Memory and SIM cards go into a surveying instrument's display through a slot in its end wall. The slot needs a stopper that a surveyor can pull out with cold fingers.

- The wall is 2 mm thick. The opening is 33.5 mm long and runs 6.8 mm up from the housing's joint, which has a foam seal; its sides lean in by 3°.
- A latched card ends 1.3 mm below the wall's outer face.
- Neighbours along the wall: another stopper 3.5 mm from one end of the opening, a screw head 3.2 mm from the other.
- Keep out rain and dust; sun, −20 to 50 °C.
- Two per instrument, 4,000 a year.

A soft plug seals by its own squeeze and needs no catch. EPDM stays elastic in frost and stands sun and ozone. It is compression-moulded, parted under the lip and, 1 mm further out, under the tab.

At its root the plug is 34 mm long at the joint and 7.1 mm high, 0.5 mm longer and 0.3 mm higher than the opening. Its ends and those of its hollow lean in by 3°, as the opening's do; with square ends it would be 1.2 mm longer than the opening at the top. It goes 2 mm deep, and its taper of 2° takes only 0.07 mm off each side, which alone would leave its tip too big to start easily. So the tip has a 0.3 mm chamfer all round, which makes it 0.24 mm shorter than the opening and ends it 0.07 mm below the opening's top. A solid plug would strike the latched card at 1.3 mm, so it is hollow, with a rim about 1 mm thick, and the card ends inside it.

Outside, a lip 1.2 mm thick and 36.5 mm long overlaps the opening by 1.5 mm at each end. That stops the plug at the right depth and leaves room to the other stopper and the screw. A tab for a fingernail, 7 mm wide and 1.5 mm thick, runs on 3 mm past the housing's joint, with 1 mm of room between it and the housing. If it ended at the joint, the plug behind it would reach just as far, and a nail would find nothing to get under. A lip of 1.2 mm would hold such a tab by only 0.2 mm of rubber, so over the tab's width the lip is 2.5 mm thick. One end of the lip is 0.8 mm narrower and carries a small round pip.

The lip comes down to the joint along its whole length, and the hollow starts 1.07 mm above it, so 1.07 mm of rubber ties the plug's lower rim to the lip. A lip that stopped 0.9 mm above the joint would leave a tie of only 0.17 mm: too little to press the rim on the foam, and it would tear as the plug is pulled.

The model is in build123d.

```python
"""Card flap. Hollow, so that the cards can stand close under it."""

import math
from build123d import *

WALL = 2
DISPLAY_SEAM = 9.3
FLAPS, FLAP_TOP, FLAP_HINGE_L, FLAP_STEP, FLAP_STUD_D = ((40.5, 77), (17, 38.5)), 17.6, 9, 0.8, 3


def rod(d, start, end, d_end=None):
    """A cylinder, or a cone if it ends in another diameter."""
    way = Vector(end) - Vector(start)
    plane = Plane(start, z_dir=way)
    return Solid.make_cone(d / 2, d_end / 2, way.length, plane) if d_end else Solid.make_cylinder(d / 2, way.length, plane)


def boss(d, x, y, tip, root, draft=1):
    """A drafted round post along z: d at its tip, wider at its root."""
    return rod(d, (x, y, tip), (x, y, root), d + 2 * abs(root - tip) * math.tan(math.radians(draft)))


def outline(points, z=0):
    """A face through (x, y) or (x, y, corner radius)."""
    face = Face(Wire.make_polygon([(*p[:2], z) for p in points]))
    for x, y, r in (p for p in points if len(p) > 2 and p[2]):
        face = face.fillet_2d(r, [face.vertices().sort_by_distance((x, y, z))[0]])
    return face


def rect(x0, x1, y0, y1, r=0, z=0):
    low, high = r if isinstance(r, tuple) else (r, r)
    return outline([(x0, y0, low), (x1, y0, low), (x1, y1, high), (x0, y1, high)], z)


def prism(face, high, draft=0):
    """The face raised along z, or sunk if high is negative; it narrows by the draft."""
    solid = Solid.extrude(face, (0, 0, high))
    flanks = [f for f in solid.faces() if abs(f.normal_at().Z) < 0.5]
    return solid.draft(flanks, Plane((0, 0, face.center().Z), z_dir=(0, 0, high)), draft) if draft else solid


FLAP_LAP = 1.5


def port_face(half, y0, y1, z=0):
    """Its ends lean in by 3 degrees, as the opening's do; half is half its length at the joint, where y is 0."""
    low, high = (half - y * math.tan(math.radians(3)) for y in (y0, y1))
    return outline([(-low, y0, 0.5), (low, y0, 0.5), (high, y1, 0.5), (-high, y1, 0.5)], z)


def flap(y0, y1, tab, hinge):
    half, high = (y1 - y0) / 2, FLAP_TOP - DISPLAY_SEAM
    neck = hinge * (half - FLAP_HINGE_L)
    top = [(hinge * half, high, 1.5), (neck, high), (neck - hinge, high + FLAP_STEP), (-hinge * half, high + FLAP_STEP, 1.5)][::hinge]
    with BuildPart() as plug:
        add(prism(outline([(-half, 0, 1.5), (half, 0, 1.5), *top]), 1.2, 3))
        add(prism(rect(tab - 3.5, tab + 3.5, -3, high, 1.5, 1), 1.5, 3))  # the tab stands 1 mm off the housing, and thickens the lip
        add(boss(FLAP_STUD_D, hinge * (half - FLAP_HINGE_L / 2), high / 2, 1.5, 1, 10))
        add(prism(port_face(half - FLAP_LAP + 0.25, 0, high - FLAP_LAP + 0.3), -WALL, 2))
        chamfer(plug.faces().sort_by(Axis.Z)[0].edges(), 0.3)  # lets the tip start in the opening
    return plug.part


half = (FLAPS[0][1] - FLAPS[0][0]) / 2 - FLAP_LAP - 0.75
with BuildPart() as plug:
    add(flap(*FLAPS[0], -8, 1))
    add(prism(port_face(half, 1, FLAP_TOP - DISPLAY_SEAM - FLAP_LAP - 0.7, -WALL), WALL, 2), mode=Mode.SUBTRACT)

result = plug.part
```
